This cover closes the back of the robot's base. Datum: the floor midway between the drive wheels, y rearward.
- The front skirt ends at y 177.5. There it is 468 wide at its lower edge, z 72. On each side it lies 5 mm in from that edge at z 183, and 22 mm in at its top, z 218. Leave a 1 mm seam and carry its lines on.
- The tail may reach y 360.
- Inside, a top plate at z 211 to 214 follows the skirt's lower outline 25 mm in.
- The deck cover's rim hangs at z 243; close the gap below it. Posts and cables stand up to x ±170 there, and the skirt must slide on from behind.
- A charging carrier, 116 x 72, R6, looks out at z 142.
- Fixing points: x ±221.5, y 199 and 237, through the chassis pan, a steel sheet from z 96 to 99. The skirt's fixings stand on the pan, and the screws come from below.

Knocks from trolleys, wet mops. 1,000 a year, with little money for tools.

A shell 468 wide and 169 high would need a large injection mould, which 1,000 a year and a small tooling budget don't carry. I vacuum form it from 6 mm ABS, which stretches to a wall of about 3 mm and takes knocks.

Forming wants every wall to lean inward. The sides come in 5 mm up to z 183, about 2.6 degrees, then the shoulder slopes to a collar at z 241, 2 mm under the deck cover's rim. The shoulder's inside passes the top plate's upper edge with about 1.4 mm to spare.

The tail bows out to y 355 with a 1,300 mm radius and R90 corners, which also stiffens it. The top is routed open 48 mm inside the outline, so its straight sides slide past posts and cables. The charging window is routed 0.8 mm larger all round than the carrier.

The side walls stay plain inside; separate lugs, cemented on, take the screws, since forming can't make bosses.

CAD program (FreeCAD, mm):

```python
"""Rear skirt. z = 0 is its lower edge, 72 above the floor; x and y are the robot's."""

import math
import FreeCAD as App
import Part
from FreeCAD import Vector

BASE_W, BASE_L, BASE_CORNER, BASE_BOW = 468, 710, 90, 1300
COVER_WALL = 3
SKIRT_Z, CREASE_Z, LEDGE_Z, COLLAR_Z = 72, 183, 218, 241
CREASE_IN = 5
LEDGE_IN = 22
COLLAR_OPENING = 48
CREASE_R, EDGE_R = 12, 6
SEAM_Y, SEAM_GAP = 178, 1
WINDOW_PLAY = 1.6
END_Y = 330
DOCK_Z = 142
DOCK = (116, 72)
DOCK_R = 6
SIDES = (1, -1)


def beside(points, distance):
    """An open polyline moved to its left."""
    points = [Vector(p[0], p[1], 0) for p in points]
    normals = [Vector(a.y - b.y, b.x - a.x, 0).normalize() for a, b in zip(points, points[1:])]
    return [p + (m + n) * (distance / (1 + m.dot(n))) for p, m, n in zip(points, [normals[0], *normals], [*normals, normals[-1]])]


def level(edges, z):
    return [e for e in edges if all(abs(p.z - z) < 0.01 for p in [e.CenterOfMass, *(v.Point for v in e.Vertexes)])]


def plan(inset, z):
    """The base seen from above: straight sides, bowed ends, round corners."""
    radius = BASE_CORNER - inset
    reach = BASE_BOW - BASE_CORNER
    corner_x = BASE_W / 2 - BASE_CORNER
    angle = math.acos(corner_x / reach)
    corner_y = BASE_L / 2 - BASE_BOW + reach * math.sin(angle)

    def corner(side, end, turn):
        return Vector(side * (corner_x + radius * math.cos(turn)), end * (corner_y + radius * math.sin(turn)), z)

    edges = []
    for s in SIDES:
        edges += [
            Part.LineSegment(corner(s, -s, 0), corner(s, s, 0)).toShape(),
            Part.Arc(corner(s, s, 0), corner(s, s, angle / 2), corner(s, s, angle)).toShape(),
            Part.Arc(corner(s, s, angle), Vector(0, s * (BASE_L / 2 - inset), z), corner(-s, s, angle)).toShape(),
            Part.Arc(corner(-s, s, angle), corner(-s, s, angle / 2), corner(-s, s, 0)).toShape(),
        ]
    return Part.Wire(edges)


CREASE_ROW = (CREASE_IN, CREASE_Z - SKIRT_Z, CREASE_R)
COLLAR_IN = CREASE_IN + (LEDGE_IN - CREASE_IN) * (COLLAR_Z - CREASE_Z) / (LEDGE_Z - CREASE_Z)
REAR_ROWS = ((0, 0, 0), CREASE_ROW, (COLLAR_IN, COLLAR_Z - SKIRT_Z, EDGE_R))


def hull(rows, wall=0, below=0):
    """The solid under a cover's outer face, or with a wall the room inside it."""
    line = beside([*(row[:2] for row in rows), (BASE_CORNER, rows[-1][1])], -wall)[:-1]
    line[0] = line[0] + (line[0] - line[1]) * (below / (line[1].y - line[0].y))
    body = Part.makeLoft([plan(p.x, p.y) for p in line], True, True)
    for p, row in zip(line[1:], rows[1:]):
        body = body.makeFillet(row[2] - wall, level(body.Edges, p.y))
    return body


skirt = hull(REAR_ROWS).cut(hull(REAR_ROWS, COVER_WALL, 1))

opening = Part.Face(plan(COLLAR_OPENING, COLLAR_Z - SKIRT_Z - 2 * COVER_WALL))
skirt = skirt.cut(opening.extrude(Vector(0, 0, 4 * COVER_WALL)))

rear = Part.makeBox(2 * BASE_W, BASE_L, 2 * COLLAR_Z, Vector(-BASE_W, SEAM_Y + SEAM_GAP / 2, -COLLAR_Z / 2))
skirt = skirt.common(rear)

width, height = DOCK[0] + WINDOW_PLAY, DOCK[1] + WINDOW_PLAY
window = Part.makeBox(width, 30, height, Vector(-width / 2, END_Y, DOCK_Z - SKIRT_Z - height / 2))
window = window.makeFillet(DOCK_R + WINDOW_PLAY / 2, [e for e in window.Edges if abs(e.Length - 30) < 0.01])
skirt = skirt.cut(window)

result = skirt
Part.show(result)
```
